Ten leads pass from a robot's body to its underside through one slot in the 2 mm steel floor, 400 x 40 mm with 10 mm corners, and this piece closes the slot round them against spray and keeps them off its edge. From the slot's centre, along it, leads of 14, 5, 5, 6, 6, 5 and 12 mm pass on the centre line at -180, -120, -80, 0, 40, 100 and 160 mm; two of 4 mm and one of 6 mm pass 12 mm to one side of it, at -160, -145 and 55. They are threaded before their plugs go on. The floor round the slot is flat and free for 35 mm from the centre line; the yearly need is 150.

The slot's edge is bare sheet and the leads move a little as the robot drives, so the closure should be soft. I use 3 mm EPDM sheet, which stands water, ozone and cold. It has adhesive on its back, so the slot needs no screw holes round it.

The sheet measures 416 x 56 mm and laps the floor by 8 mm all round, which is the glued seam.

Each lead has its own hole. One 0.5 mm larger than the lead would leave an open gap of 0.25 mm all round it, which lets spray and draught through, so each hole is 1 mm smaller than its lead, from 3 mm for the leads of 4 mm to 13 mm for that of 14 mm. The rubber then grips the lead and stops spray and draught, though not standing water, and a lead wetted with soapy water can still be pulled through by hand. Because the plugs come later, the holes can stay closed, with no slits to gape. At least 12 mm of rubber is left between neighbouring holes.

Ten holes in five sizes would make a costly cutting die at 150 a year, so the sheet is laser cut.

CAD program (build123d, mm):

```python
"""Floor gland."""

from build123d import *

Z = Vector(0, 0, 1)
ON_BASE = (Align.CENTER, Align.CENTER, Align.MIN)
TWO_CORE = 14
FLOOR_GLAND = [(y, 0, d) for y, d in ((-180, TWO_CORE), (-120, 5), (-80, 5), (0, 6), (40, 6), (100, 5), (160, 12))] + [(y, -12, d) for y, d in ((-160, 4), (-145, 4), (55, 6))]
SLOT_L = 400
SLOT_W = 40
SLOT_CORNER = 10
GUARD_T = 3
GUARD_LAP = 8
LEAD_GRIP = 1  # each hole is this much smaller than its lead, so that the rubber grips it


def at(point, up=Z, along=None):
    """A place with its z axis along up and its x axis along along."""
    return Location(Plane(point, x_dir=along, z_dir=up))


def holes(d, starts, way, depth, mode=Mode.SUBTRACT):
    """Round holes in the part that is being built."""
    with Locations(*[at(start, way) for start in starts]):
        Cylinder(d / 2, depth, align=ON_BASE, mode=mode)


leads = FLOOR_GLAND

with BuildPart() as guard:
    with BuildSketch():
        RectangleRounded(SLOT_L + 2 * GUARD_LAP, SLOT_W + 2 * GUARD_LAP, SLOT_CORNER)
        if not leads:
            RectangleRounded(SLOT_L - GUARD_LAP, SLOT_W - GUARD_LAP, SLOT_CORNER, mode=Mode.SUBTRACT)
    extrude(amount=GUARD_T)
    for y, up, d in leads:
        holes(d - LEAD_GRIP, [(y, up, 0)], Z, GUARD_T)

result = guard.part
```
